At each end of a gantry loader's beam something solid must meet a carriage's shock absorber. The absorber's 15 mm button strikes level, 31 mm above the beam's top, on the centreline of four M6 threads in the beam's 8 mm wall. These are 22 mm apart along the beam and 36 mm across. The rails' seats leave 42 mm free on the nearer side of that centreline. A carriage at full speed brings 195 J, which the absorber spreads over 40 mm of stroke, so count on 5 kN. The stop must come off to let the guide blocks run on. Sixty a year, in coolant mist.

A blow of 5 kN at 31 mm tips the stop with 155 N m, so I want a stiff body and screws well back from the tipping edge. It is a solid S235 block, 40 along the beam, 50 across and 45 high, milled in two set-ups and zinc plated. The button lands with 6.5 mm of steel above it.

Tipping about the far bottom edge, the two screws on the struck side take about 2.3 kN each, modest for M6. Four screws at about 9 kN preload hold 5.4 kN by friction, a little over the blow.

The heads are sunk 6.5 mm. A folded bracket would need gussets to stand the same load, and 60 a year don't call for a casting.

The part in OpenSCAD (millimetres):

```openscad
// Beam stop.

$fn = 96;
eps = 0.01;

CLEAR = 6.6;       // M6 clearance diameter
SINK = [11, 6.5];  // M6 counterbore: diameter, depth
STOP_L = 40;
STOP_W = 50;
BEAM_STOP_H = 45;
STOP_HOLES = [22, 36];  // hole pitch along x and y
CORNER_R = 2;

// Drilled down from the origin, with the counterbore at the top.
module counterbored(d, sink, depth) {
    translate([0, 0, -depth - eps])
        cylinder(d = d, h = depth + 2 * eps);
    translate([0, 0, -sink[1]])
        cylinder(d = sink[0], h = sink[1] + eps);
}

// A solid block meets a shock absorber.
module stop_block(height) {
    difference() {
        linear_extrude(height)
            offset(r = CORNER_R)
                square([STOP_L - 2 * CORNER_R, STOP_W - 2 * CORNER_R], center = true);

        for (x = [-1, 1] * STOP_HOLES[0] / 2, y = [-1, 1] * STOP_HOLES[1] / 2)
            translate([x, y, height])
                counterbored(CLEAR, SINK, height);
    }
}

stop_block(BEAM_STOP_H);
```
